A shaft joins the last gear of a floor robot's drive to its wheel. Zero is the inner bush's free end; plus points to the wheel; all in mm.

- Two bronze bushes, bore 6.02, at 0 to 5 and 15.5 to 20.5.
- Gear, fitted from the minus end: bore 6.04 with a flat 2.34 from the axis, pushed up to −2.2. The housing ends at −9.9.
- Wheel hub: the same bore, from 20.8 to 28.4; tyre's middle at 22.5. One screw must release the wheel.
- The shaft must stay in the bushes when the wheel is off.
- Torque 0.18 N·m, peak 0.45. A foot on the robot puts 200 N on the tyre.
- 80 rpm, damp dust at the wheel end.
- Needed: 100,000 a year.

Bushes and bores fix the diameter near 6 mm; I take 5.96, which leaves 0.06 in the bushes. Stainless 303 cuts freely on the lathe and needs no plating against damp.

The shaft is 37.7 mm long. At each end a milled flat, 2.3 mm from the axis, drives gear or hub, and the step where it stops sets how far the part slides on. Nothing has to be pressed.

A groove just outside the inner bush takes a 5 mm retaining clip, so the shaft stays put without its wheel. The groove's 5 mm root also carries the torque: 16 × 450 / (π × 5³) = 18 MPa at peak, far below yield. The foot's load bends the shaft at the outer bush with 200 × 4.5 N·mm, or 43 MPa.

The wheel end has an M3 thread, 7.5 mm deep, for the single screw. It ends 0.1 mm beyond the hub, so a washer clamps on steel and not on plastic. Both ends are chamfered by 0.4 mm for entry.

The part in build123d (millimetres):

```python
"""Wheel shaft along z: +z points to the wheel, and z = 0 lies at 4.5 in the brief's measure."""

import math
from build123d import *

DRAFT = 1
SHAFT_D, SHAFT_FLAT, SHAFT_W, SHOULDER_W = 5.96, 2.3, (-13.7, 24), (-6.7, 16.3)
SHAFT_CHAMFER, SHAFT_TAPPED, SHAFT_DRILLED = 0.4, 7.5, 9.5  # M3 in the nose
CLIP_W, CLIP_GROOVE = -5.4, (5, 0.75)  # for a DIN 6799 clip
CUT = Mode.SUBTRACT


def outline(*corners):
    """A closed outline through corners (x, y), or (x, y, radius) where it is rounded."""
    with BuildSketch() as plan:
        Polygon(*[c[:2] for c in corners], align=None)
        for x, y, radius in (c for c in corners if len(c) == 3):
            fillet(plan.vertices().sort_by_distance((x, y, 0))[0], radius)
    return plan.sketch


def rect(length, width, *places, r=0):
    with BuildSketch() as plan:
        with Locations(*(places or [(0, 0)])):
            RectangleRounded(length, width, r) if r else Rectangle(length, width)
    return plan.sketch


def between(xs, ys, r=0):
    """A rectangle given by its sides."""
    return rect(abs(xs[1] - xs[0]), abs(ys[1] - ys[0]), (sum(xs) / 2, sum(ys) / 2), r=r)


def rise(sketch, z0, z1, draft=DRAFT, mode=Mode.ADD):
    """Extrudes an outline from height z0 up or down to z1; it narrows on the way by the draft."""
    way = (0, 0, math.copysign(1, z1 - z0))
    bodies = extrude(Pos(0, 0, z0) * sketch, abs(z1 - z0), dir=way, mode=Mode.PRIVATE).solids()
    if draft:
        bodies = [body.draft(body.faces() - body.faces().filter_by(Plane.XY), Plane((0, 0, z0), z_dir=way), draft) for body in bodies]
    add(bodies, mode=mode)


def spin(*corners, mode=Mode.ADD):
    """Revolves a section (radius, height) about z."""
    add(revolve(Plane.XZ * outline(*corners), Axis.Z, mode=Mode.PRIVATE), mode=mode)


(tail, nose), r, edge = SHAFT_W, SHAFT_D / 2, SHAFT_CHAMFER
root, groove_end, tapped_to, drilled_to = CLIP_GROOVE[0] / 2, CLIP_W + CLIP_GROOVE[1], nose - SHAFT_TAPPED, nose - SHAFT_DRILLED
with BuildPart() as shaft:
    spin((0, tail), (r - edge, tail), (r, tail + edge), (r, CLIP_W), (root, CLIP_W), (root, groove_end), (r, groove_end), (r, nose - edge), (r - edge, nose),
         (1.5, nose), (1.5, tapped_to), (1.25, tapped_to), (1.25, drilled_to), (0, drilled_to - 0.75))
    for shoulder, end in zip(SHOULDER_W, SHAFT_W):
        rise(between((-r, r), (SHAFT_FLAT, r + 1)), shoulder, end, 0, CUT)

result = shaft.part
```
